Two M6 set screws clamp a stripped welding cable, 8 to 12 mm over its fine strands, in a round brass bore 14 mm in diameter and 36 mm deep; they enter from above, 24.5 and 32.5 mm in from the mouth, and press with about 2.5 kN each. Something has to lie between screw tips and strands so that these aren't cut, and the user must be able to hold it up against the bore's roof while pushing the cable in. Copper strands and brass walls carry up to 200 A and get warm. One goes into each of 100,000 holders a year.

A flat strip would bridge the bore and leave little height for the cable. This shim is a saddle, curved much like the bore: 0.8 mm copper strip, 10.8 mm wide, with its edges bent down by 45°. Lifted against the roof, it leaves 12.7 mm, so a 12 mm bundle passes under it. Copper suits the strands that it touches and bends easily.

It is 35.5 mm long, nearly the whole bore, so both screws bear on it and it spreads their load along the strands. The middle is flat for 2.5 mm under the screw tips. At the mouth, a narrow tab runs out 2 mm and turns up 3.5 mm, for a fingernail or a screwdriver. The part has one thickness throughout and a bend radius larger than that, so it can be blanked and formed in one progressive die.

The model, in FreeCAD:

```python
"""Cable shim. A saddle, curved like the bore, that keeps the screws' tips off the strands.

It is drawn upside down: Z points down, from the screws to the strands, and X toward the bore's mouth.
X = 0 lies halfway along the saddle, and Z = 0 on its back, where the screws press.
"""

import FreeCAD as App
import Part
from FreeCAD import Vector
from math import cos, radians, sin

SHIM_X, SHIM_T, SHIM_FLAT, SHIM_R, SHIM_ANGLE, SHIM_LIP = (111, 146.5), 0.8, 2.5, 4.2, 45, 0.9
TAB_L, TAB_H, TAB_R = 2, 3.5, 1


def length(span):
    return span[1] - span[0]


def shim_edge():
    """Half the shim's width, and how far its edges lie below its back."""
    radius, angle = SHIM_R + SHIM_T, radians(SHIM_ANGLE)
    return SHIM_FLAT / 2 + radius * sin(angle) + SHIM_LIP * cos(angle), radius * (1 - cos(angle)) + SHIM_LIP * sin(angle)


def arc(start, stop, centre):
    """The shorter arc between two points, about a centre."""
    middle = (start + stop) * 0.5 - centre
    middle.normalize()
    return Part.Arc(start, centre + middle * (start - centre).Length, stop).toShape()


def profile(points, centres):
    """A face with straight sides, but for arcs from the points whose indices have a centre."""
    edges = []
    for i, start in enumerate(points):
        stop = points[(i + 1) % len(points)]
        edges.append(arc(start, stop, centres[i]) if i in centres else Part.makeLine(start, stop))
    return Part.Face(Part.Wire(edges))


(half, drop), end = shim_edge(), length(SHIM_X) / 2
angle, flat = radians(SHIM_ANGLE), SHIM_FLAT / 2
# where the bends run into the straight lips, and the step through the shim's thickness there
bend_y, bend_z = half - SHIM_LIP * cos(angle), drop - SHIM_LIP * sin(angle)
step_y, step_z = SHIM_T * sin(angle), SHIM_T * cos(angle)

left, right = Vector(-end, -flat, SHIM_R + SHIM_T), Vector(-end, flat, SHIM_R + SHIM_T)
saddle = profile(
    [
        Vector(-end, -half, drop),
        Vector(-end, -bend_y, bend_z),
        Vector(-end, -flat, 0),
        Vector(-end, flat, 0),
        Vector(-end, bend_y, bend_z),
        Vector(-end, half, drop),
        Vector(-end, half - step_y, drop + step_z),
        Vector(-end, bend_y - step_y, bend_z + step_z),
        Vector(-end, flat, SHIM_T),
        Vector(-end, -flat, SHIM_T),
        Vector(-end, -bend_y + step_y, bend_z + step_z),
        Vector(-end, -half + step_y, drop + step_z),
    ],
    {1: left, 3: right, 7: right, 9: left},
).extrude(Vector(2 * end, 0, 0))

corner = Vector(end + TAB_L - TAB_R, -flat, -TAB_R)
tab = profile(
    [
        Vector(end, -flat, 0),
        Vector(end + TAB_L - TAB_R, -flat, 0),
        Vector(end + TAB_L, -flat, -TAB_R),
        Vector(end + TAB_L, -flat, -TAB_H),
        Vector(end + TAB_L + SHIM_T, -flat, -TAB_H),
        Vector(end + TAB_L + SHIM_T, -flat, -TAB_R),
        Vector(end + TAB_L - TAB_R, -flat, SHIM_T),
        Vector(end, -flat, SHIM_T),
    ],
    {1: corner, 5: corner},
).extrude(Vector(0, SHIM_FLAT, 0))

result = saddle.fuse(tab)
Part.show(result)
```
